Inside a robot's tower this part carries five electronic boxes, 1.5 kg in all, which one person must be able to change from the rear door. The boxes and the spacing of their two M4 fixing holes are: computer 130 × 105 mm, 142 apart; router 86 × 70, 98; amplifier 70 × 56, 82; stepper driver 86 × 66, 98; fuse block 70 × 30, 82. The tower's aluminium side walls are 298 mm apart at 630 mm above ground and 277 at 872, and a recess wall stands 12 mm ahead of the mounting plane. Bumps load it with three times the weight, and 60 a year are needed.

All boxes should face the door, so I stand one flat plate upright across the tower. It is 3.04 mm 5052, laser-cut and welded to both walls along its slanting edges. The load is only 1.5 × 9.81 × 3 = 44 N, and the plate ties the walls together as well.

It is 242 mm high, which takes the computer and router below and the smaller boxes above and beside them.

The 12 mm in front is out of reach once the tower is welded, so loose nuts would not do. Ten 5.4 mm holes take M4 clinch nuts, pressed in from the front before welding. Their 2 mm bodies fit the gap, and every screw is driven from the door's side.

CAD program (CadQuery, mm):

```python
"""Tower tray. Carries the computer and its neighbours behind the recess.
Drawn lying flat, as seen from the rear door: x to the right from the tower's middle, y up from the ground, z toward the door. The nuts go in the face at z = 0."""

import math
import cadquery as cq

SHEET = 3.04
CLINCH = {4: (5.4, 7.9, 2), 5: (6.4, 8.7, 2), 6: (8.7, 11, 4)}  # self-clinching nuts: the hole, and the body's diameter and height
DECK_Z = 470
TOWER_Y = 159
LEAN_Y = 2.5
TRAY_Z = (630, 872)
UNITS = {"Servo driver": (72, 122, 34), "Converter 24 V": (74, 74, 32), "Converter 12 V": (74, 74, 32), "Contactor": (42, 42, 58), "Fuse box": (90, 60, 32),
         "Radio receiver": (46, 28, 15), "Inertial unit": (28, 36, 20), "Computer": (130, 105, 52), "Router": (86, 70, 26), "Amplifier": (70, 56, 24), "Stepper driver": (86, 66, 24),
         "Precharge unit": (50, 36, 24), "Fuse block": (70, 30, 26), "Brake chopper": (70, 50, 24)}
FOOT_EAR = 6
TOWER_UNITS = [("Computer", -54, 715, 90), ("Router", 60, 695, 90), ("Amplifier", -56, 836, 0), ("Stepper driver", 50, 832, 0), ("Fuse block", 56, 770, 0)]


def tan(degrees):
    return math.tan(math.radians(degrees))


def polar(r, degrees):
    return r * math.cos(math.radians(degrees)), r * math.sin(math.radians(degrees))


def mirrored(half):
    """A whole outline from its half at x >= 0."""
    return [*half, *[(-p[0], *p[1:]) for p in reversed(half) if p[0]]]


def tower_y(z):
    return TOWER_Y - (z - DECK_Z) * tan(LEAN_Y)


def inner_y(z):
    """Up to the side walls, less the gap for the weld."""
    return tower_y(z) - SHEET - 0.15


def feet(name, x, y, turn):
    """The two screw holes of a bought box."""
    dx, dy = polar(UNITS[name][0] / 2 + FOOT_EAR, turn)
    return [(round(x - dx, 3), round(y - dy, 3)), (round(x + dx, 3), round(y + dy, 3))]


result = (
    cq.Workplane("XY")
    .polyline(mirrored([(inner_y(z), z) for z in TRAY_Z]))
    .close()
    .extrude(SHEET)
    .cut(
        cq.Workplane("XY")
        .pushPoints([spot for unit in TOWER_UNITS for spot in feet(*unit)])
        .circle(CLINCH[4][0] / 2)
        .extrude(SHEET)
    )
)
```
